A turbomolecular pump holds its thin stator discs by their rims, between stacked rings. This ring sets the spacing at the inlet end. Sizes are in mm, heights from the top face of the ring below.

- That face is 104 to 107.8 across; at −2 the ring below steps out to 110.9.
- On it lies a disc rim, 107.7 across and 0.6 thick, in two loose halves that need centring.
- At 13.5 the next disc, or the housing's shoulder, bears down. A skirt with 108 bore may reach down from there to 12.
- Housing bore: 111.
- The rotor, 102.5 across, spins inside with axial gaps of 0.75. It is already in place when the ring is lowered over it.
- Five such rings add up in the stack, which six M5 screws clamp.
- Should the rotor burst, the ring helps to hold the pieces.
- Two per pump, 3,000 a year.

Height matters most, since it sets the gap between disc and blades. From the disc's rim to the top face the ring measures 12.9 mm, held within 0.02 mm. The top disc stands on four rings, which can then add up to 0.08 mm of error. The housing's shoulder rests on all five, so above the top blades the error can reach 0.1 mm, out of a gap of 0.75 mm.

A turned ring of 6061 gives that accuracy, and a whole ring can be lowered over the rotor: the 104 mm bore passes the 102.5 mm blades with 0.75 mm all round.

A skirt with a 108 mm bore hangs down past the disc. It gathers the two loose halves and centres on the ring below. It ends at −1.5 mm, 0.5 mm short of that ring's step, so the clamping force goes through the disc's rim and nowhere else. The top is stepped to 107.8 mm across for the next skirt.

The wall is 3.5 mm thick over most of the height, 1.9 mm at the step and 1.5 mm at the skirt, the weak place in a burst.

The model, in build123d:

```python
"""Top spacer."""

from collections import namedtuple
from math import radians, tan
from build123d import *

EDGE = 0.5  # the skirt ends this far above the step of the ring below
PLAY = 0.04  # off the radius of what slips into a bore
Stage = namedtuple("Stage", "pitch root vanes tilt blade")  # height of a stage, root radius, vanes a half, their angle, height of a blade row
LOW, MID, TOP = Stage(8.5, 40, 17, 20, 4.2), Stage(11, 32, 17, 28, 5.9), Stage(13.5, 25, 15, 35, 7.2)
RING_R = 52
DISC_R = 54
STACK_R = 55.5
STEP = 2
SHEET, SPOKE, SLIT, INNER_RIM, VANE_END = 0.6, 1.2, 0.6, 3, 50.6
GUSSET_L, GUSSET_W = 7, 3.5  # each spoke widens into the clamped rim
HALF_R, HALF_GAP, BEND_K = DISC_R - 0.15, 0.05, 0.38


def spacer_outline(stage):
    """A ring that stands on a disc's rim at z = SHEET; its skirt centres the disc and the ring below."""
    r, h = STACK_R - PLAY, stage.pitch
    return ([(r, EDGE - STEP), (r, h - STEP), (DISC_R - 0.1, h - STEP), (DISC_R - 0.1, h)],
            [(DISC_R, EDGE - STEP), (DISC_R, SHEET), (RING_R, SHEET), (RING_R, h)])


def turned(outside, inside):
    with BuildPart() as p:
        with BuildSketch(Plane.XZ):
            Polygon(*outside, *(inside[::-1] or [(0, outside[-1][1]), (0, outside[0][1])]), align=None)
        revolve(axis=Axis.Z)
    return p.part


def vane_outline(stage, grow=0):
    """A vane in the flat, hinged on the spoke that lies along x; grown by the slit it is its window."""
    slope, x0, x1, knee = tan(radians(180 / stage.vanes)), stage.root - grow, VANE_END + grow, VANE_END - GUSSET_L
    edge = [(x1, VANE_END * slope - GUSSET_W), (knee, knee * slope), (x0, x0 * slope)]
    return [(x0, SPOKE), (x1, SPOKE), *[(x, y - SLIT + grow) for x, y in edge]]


def bend_allowance(stage):
    return radians(stage.tilt) * (1 + BEND_K) * SHEET


def vane(stage):
    hinge = Axis((0, SPOKE, 2 * SHEET), (1, 0, 0))
    a, b, *tip = vane_outline(stage)
    with BuildPart() as p:
        with BuildSketch(Plane.XZ.offset(-SPOKE)), Locations((stage.root, 0)):
            Rectangle(VANE_END - stage.root, SHEET, align=Align.MIN)
        revolve(axis=hinge, revolution_arc=stage.tilt)
        with BuildSketch(Plane(Pos(hinge.position) * Rot(stage.tilt, 0, 0) * Pos(-hinge.position))):
            Polygon(a, b, *[(x, y - bend_allowance(stage)) for x, y in tip], align=None)
        extrude(amount=SHEET)
    return p.part


def make_stator_half(stage):
    """Vanes rise from spokes between two rims, all above the rims, so that the half slides in over its spacer. They lean against the blades."""
    with BuildPart() as p:
        with BuildSketch():
            Circle(HALF_R)
            Circle(stage.root - INNER_RIM, mode=Mode.SUBTRACT)
            with PolarLocations(0, stage.vanes, angular_range=180):
                Polygon(*vane_outline(stage, SLIT), align=None, mode=Mode.SUBTRACT)
            split(bisect_by=Plane.XZ.offset(-HALF_GAP), keep=Keep.BOTTOM)
        extrude(amount=SHEET)
        with PolarLocations(0, stage.vanes, angular_range=180):
            add(vane(stage))
        mirror(about=Plane.XZ, mode=Mode.REPLACE)
    return p.part


def make_spacer(stage):
    return turned(*spacer_outline(stage))


half, spacer = ({s: make(s) for s in (LOW, MID, TOP)} for make in (make_stator_half, make_spacer))

result = spacer[TOP]
```
